A collar round a robot's tool flange holds the end of a thick hose to one side. This piece is the arm between the collar and the hose's clamp. Distances are from the tool's turning axis.

- Collar: a 12 mm steel plate with a slot 28 mm wide, from 140 mm out to its open end at 186 mm. The piece is fixed there for good.
- Hose clamp: bought, with a grip 52 mm long, for a round 28 mm bar. Dealers set its centre anywhere from 220 to 320 mm.
- The hose pulls with up to 300 N in any direction across the arm, 136 mm from the arm's centre line.
- It turns with the tool, so weight counts. Oil mist and splashes.
- One per robot, 1,000 a year.

Slot and clamp both ask for 28 mm outside, so what remains is wall and length. A tube does the work of a solid bar at about a third of the weight. With a 2.5 mm wall its section modulus is 1,174 mm³.

The clamp's furthest setting puts 300 N at 134 mm from the slot's mouth. That bends the tube with 40 N m, or 34 MPa. The hose's 136 mm offset can also twist it with 41 N m, or 17 MPa. Mild steel carries both with plenty to spare, and the wall is thick enough to weld to the 12 mm plate.

The tube runs from the slot's root at 140 mm to 353 mm, so it is 213 mm long. That gives 46 mm of weld on each side and 7 mm beyond the grip's outermost position.

It is sawn square from stock tube, with no other machining, and zinc-plated after welding so that the seam is covered too.

The part in build123d (millimetres):

```python
"""Holder tube."""

from build123d import *

CENTRE = [(0, 0)]
HOLDER_TUBE = 28
HOLDER_END = 353


def on_z(z, way=1, x=0, y=0):
    return Plane((x, y, z), x_dir=(1, 0, 0), z_dir=(0, 0, way))


def discs(d, at=CENTRE):
    with BuildSketch() as sketch:
        with Locations(*at):
            Circle(d / 2)
    return sketch.sketch


def pad(plane, sketch, height, draft=0, mode=Mode.ADD):
    faces = (plane * sketch).faces()
    add([Solid.extrude_taper(f, plane.z_dir * height, draft) if draft else Solid.extrude(f, plane.z_dir * height) for f in faces], mode=mode)


with BuildPart() as part:
    pad(on_z(140), discs(HOLDER_TUBE) - discs(HOLDER_TUBE - 5), HOLDER_END - 140)

result = part.part
```
